- Lid of a teaching robot's body; carries a pendulum's pivot, its stops and a head. 100 a year, indoors.
- Datum: middle of the deck's top; x forward, y left, z up.
- Body below: top 156.8 x 117.8 mm, sides leaning in 2.1°; M3 threads at (±68, ±49); two 4 mm pegs, 3 high, at (±73, 44).
- Two pivot posts: feet at x ±7 to ±24, y ±36 to ±58, with M3 threads at (±15.5, ±52.5) and 4.4 mm locating holes at (±15.5, ±45).
- Head: four M3 screws at (±29.5, ±52).
- Pendulum axis: along y, at z = 45. At 120° either way from upright, its 5 mm stop pin (at y = 0, pointing up when the pendulum is upright) meets a rubber bumper (10 mm across, 3 high) 29 mm from the axis, with 139 N.
- A sensor lead, 1.6 mm, with a plug about 12 x 5 mm, passes down near (0, -28).
- A hex key must reach a small screw above (0, -46) from below.

Stops, posts and head all refer to the same pivot, so I put their seats in one PLA print, made on its flat underside with pegs and towers upward.

The deck is 12 mm thick. The head's insert holes are 8.5 mm deep, which leaves 3.5 mm under them. The posts are screwed from below with sunk heads, and 4 mm pegs locate their feet. The body screws sit in counterbores, flush with the top.

Each bumper stands on a 14 mm wide tower whose face is tilted 30°, so that the pin lands square on it. Of the 139 N, 70 N pushes sideways, about 26 mm above the deck. That is 1.8 N m at the foot, or some 5 MPa on a solid section, which is modest even across printed layers. A shallow recess places the bumper.

The sensor's plug passes through a slot with round ends. At 14 x 7 mm these would leave only 11.9 mm of length at a thickness of 5 mm, 0.1 mm too little for the 12 mm plug, so the slot is 16 x 7 mm, which leaves 13.9 mm. A tunnel beside it takes a cable tie. A 4.4 mm hole lets the key through.

The part in build123d (millimetres):

```python
"""Deck. The origin is the middle of its underside, 12 mm below the brief's datum; names that end in _Z are heights above the ground."""

import math
from build123d import *

SLIP = 0.2  # gap a side between printed pieces
LEAD_IN = 0.4
M3_CLEAR = 3.4
M3_INSERT_D = 4
INSERT_HOLE = 8.5  # depth of the hole for a long insert
SINK_D, SINK_DEPTH = 6.9, 2  # ISO 10642 M3 head
DOWEL_D, DOWEL_H = 4, 3  # printed locating pegs
TIE_W, TIE_T, ANCHOR_R = 2.5, 1, 4  # cable ties and the bars that they pass round
BASE_Z = 59
BASE_T = 10
BODY_H = 98
DECK_T = 12
BODY_Z = BASE_Z + BASE_T
DECK_Z = BODY_Z + BODY_H
TOP_Z = DECK_Z + DECK_T
BODY_L, BODY_W, LEAN = 164, 125, 2.1  # at the body's foot
CORNER_R = 5
CORNER_SCREWS = (136, 98)
CORNER_CLEAR, CORNER_SLIP = 3.6, 0.3  # ISO 273 coarse, and the gap a side at the corner dowels: both lie far apart in two prints
DECK_BORE_D, DECK_BORE_DEPTH = 6.4, 2.5
CORNER_DOWELS = [(73, 44), (-73, 44)]  # both on one side, so that the deck fits one way round only
DECK_SLOT, DECK_SLOT_Y = (16, 7), -28  # for the encoder's plug, 12 x 5: the round ends leave 13.9 at that thickness
ENCODER_TIE_Y = -12
LUG_X = 29.5
LUG_Y = 52
PIVOT_H = 45
PIVOT_Z = TOP_Z + PIVOT_H
POST_R = 24
POST_GAP = 14
POST_SCREW_Y, POST_DOWEL_Y = 52.5, 45
LEG_X = (POST_R + POST_GAP / 2) / 2
SWING = 120  # each way from upright
STOP_PIN_D = 5
STOP_R = 29
BUMPER_D = 10
BUMPER_H = 3
BUMPER_SUNK = 0.5
TOWER_W = 14
PEG_SCREW_Y = 46
KEY_HOLE = 4.4
UP = (Align.CENTER, Align.CENTER, Align.MIN)
X, Y, Z = Vector(1, 0, 0), Vector(0, 1, 0), Vector(0, 0, 1)
SLOPE = math.tan(math.radians(LEAN))


def plan(z):
    """Length and width of the tapered block at height z."""
    return BODY_L - 2 * SLOPE * (z - BODY_Z), BODY_W - 2 * SLOPE * (z - BODY_Z)


def corners(length, width):
    return [(sx * length / 2, sy * width / 2) for sx in (1, -1) for sy in (1, -1)]


def seat(at, z_dir=Z, x_dir=None):
    """A place whose z points along z_dir."""
    return Plane(origin=at, x_dir=x_dir or (Y if abs(z_dir.X) > 0.9 else X), z_dir=z_dir).location


def bore(d, depth):
    """A hole with a lead-in, at each place."""
    CounterSinkHole(d / 2, d / 2 + LEAD_IN, depth, 90)


def sunk_hole(places, depth, d=M3_CLEAR):
    """Clearance for an M3 countersunk screw whose head lies below the face."""
    with Locations(*[place * Pos(0, 0, -SINK_DEPTH) for place in places]):
        CounterSinkHole(d / 2, SINK_D / 2, depth, 90)


def dowel(places, height=DOWEL_H):
    """A locating peg with a lead-in, at each place."""
    with Locations(*places):
        Cylinder(DOWEL_D / 2, height - LEAD_IN, align=UP)
        with Locations((0, 0, height - LEAD_IN)):
            Cone(DOWEL_D / 2, DOWEL_D / 2 - LEAD_IN, LEAD_IN, align=UP)


def dowel_hole(places, gap=SLIP):
    with Locations(*places):
        bore(DOWEL_D + 2 * gap, DOWEL_H + 1)


def tie_tunnel():
    """The way for a cable tie round a bar that lies along x in an underside."""
    with BuildPart() as tunnel:
        with BuildSketch():
            with Locations((0, ANCHOR_R)):
                Rectangle(TIE_W + 4 * SLIP, TIE_T + 4 * SLIP, align=(Align.CENTER, Align.MIN))
        revolve(axis=Axis.X, revolution_arc=180)
    return tunnel.part


def tapered_block(z, height, foot_r=CORNER_R):
    with BuildPart() as block:
        with BuildSketch():
            RectangleRounded(*plan(z), foot_r)
        with BuildSketch(Plane.XY.offset(height)):
            RectangleRounded(*plan(z + height), CORNER_R)
        loft(ruled=True)
    return block.part


LUGS = corners(2 * LUG_X, 2 * LUG_Y)
POST_SCREWS = corners(2 * LEG_X, 2 * POST_SCREW_Y)
BUMPER_AT = [Pos(0, 0, PIVOT_Z) * Rot(0, side * SWING, 0) * seat((side * (STOP_PIN_D / 2 + BUMPER_H), 0, STOP_R), -side * X) for side in (1, -1)]  # on its seat, z toward the pin

tunnel = tie_tunnel()
with BuildPart() as deck:
    add(tapered_block(DECK_Z, DECK_T))
    with BuildSketch():
        with Locations((0, DECK_SLOT_Y)):
            SlotOverall(*DECK_SLOT)
    extrude(amount=DECK_T, mode=Mode.SUBTRACT)
    chamfer([e for face in deck.faces().filter_by(Plane.XY) for e in face.inner_wires()[0].edges()], 1)
    with Locations(*[(x, y, DECK_T) for x, y in corners(*CORNER_SCREWS)]):
        CounterBoreHole(CORNER_CLEAR / 2, DECK_BORE_D / 2, DECK_BORE_DEPTH, DECK_T)
    with Locations(*[(x, y, DECK_T) for x, y in LUGS]):
        Hole(M3_INSERT_D / 2, INSERT_HOLE)
    sunk_hole([seat((x, y, 0), -Z) for x, y in POST_SCREWS], DECK_T)
    with Locations((0, -PEG_SCREW_Y, DECK_T)):
        Hole(KEY_HOLE / 2, DECK_T)
    with Locations(seat((0, ENCODER_TIE_Y, 0), Z, Y)):
        add(tunnel, mode=Mode.SUBTRACT)
    dowel_hole([seat((x, y, 0), -Z) for x, y in CORNER_DOWELS], CORNER_SLIP)
    dowel([(x, y, DECK_T) for x, y in corners(2 * LEG_X, 2 * POST_DOWEL_Y)])
    # Towers for the pendulum's bumpers
    for at in BUMPER_AT:
        top = Plane(Pos(0, 0, -DECK_Z) * at).offset(BUMPER_SUNK)
        low, high = (top.origin + top.z_dir.cross(Y) * side * TOWER_W / 2 for side in (1, -1))
        with BuildSketch(Plane.XZ):
            Polygon((low.X, DECK_T), (low.X, low.Z), (high.X, high.Z), (high.X, DECK_T), align=None)
        extrude(amount=TOWER_W / 2, both=True)
        with Locations(top):
            Hole(BUMPER_D / 2 + SLIP, BUMPER_SUNK)

result = deck.part
```
